Each removable outer wing is kept from sliding off by a pin that enters the centre wing. Please design the part that receives and locks it.

Distances are inboard from the wing seam. A 6 mm plywood rib ends at 6 mm, and the next solid member, an aluminium beam, begins at 43.65 mm. The part may be bonded to both. The pin is 8 mm in diameter, with a groove 5.2 mm wide and 5 mm in core diameter, centred at 17 mm. The wing skins are about 17 mm above and below the pin's axis. The upper skin has a 10 mm access hole over the groove.

A wing weighs 1.7 kg; at 3.8 g sideways it pulls with 63 N. Crews lock and unlock it every working day with a hex key. 120 a year.

The rib and the beam leave 37.65 mm between them. I fill that gap with a piece of 18 mm square 6061 bar, sawn to length, so that it is bonded at both ends and can't tilt. At 9 mm from the pin's axis it also stays clear of both skins.

An 8.2 mm hole runs through its length for the 8 mm pin. A threaded hole crosses it 11 mm from the outboard end, which is over the groove. An M4 screw from above puts its tip in the groove, and the 63 N pull is only about 8 MPa of shear in the screw's core.

There are 4.9 mm of metal above the bore. A thread cut straight into them would be enough for the load but not for the wear: a steel screw that is turned every working day wears out bare aluminium. So the screw runs in a stainless wire insert, M4 and 4 mm long, put in from above. Set 0.5 mm below the top face, it ends 0.4 mm short of the bore and stays clear of the pin. Its hole is drilled 4.2 mm and tapped with the insert's own tap, and its tang is broken off and taken out. The hole is tapped right through, so there is no blind hole to clean.

The part in FreeCAD (millimetres):

```python
"""Latch block. Y points outboard and Z up; the origin is in the middle of the underside, 24.825 mm inboard from the wing seam and 9 mm below the pin's axis."""

import FreeCAD as App
import Part
from FreeCAD import Vector

THICK_PLY = 6
SEAM = (745, 153, -203)
BEAM_T = 12.7
LATCH_Y = 728
LATCH_D = 8
LATCH_BLOCK = 18
INSERT_DRILL = 4.2  # for an M4 wire insert 4 long; then tapped right through with the insert's own tap
BOOM_Y = 695

LATCH_BLOCK_L = SEAM[0] - THICK_PLY - BOOM_Y - BEAM_T / 2
LATCH_HOLES = [
    (Vector(0, LATCH_BLOCK_L / 2, LATCH_BLOCK / 2), Vector(0, -1, 0), LATCH_D + 0.2, LATCH_BLOCK_L),
    (Vector(0, LATCH_BLOCK_L / 2 - (SEAM[0] - THICK_PLY - LATCH_Y), LATCH_BLOCK), Vector(0, 0, -1), INSERT_DRILL, LATCH_BLOCK),
]

bar = Part.makeBox(LATCH_BLOCK, LATCH_BLOCK_L, LATCH_BLOCK, Vector(-LATCH_BLOCK / 2, -LATCH_BLOCK_L / 2, 0))
for at, along, d, depth in LATCH_HOLES:
    bar = bar.cut(Part.makeCylinder(d / 2, depth, at, along))

result = bar
Part.show(result)
```
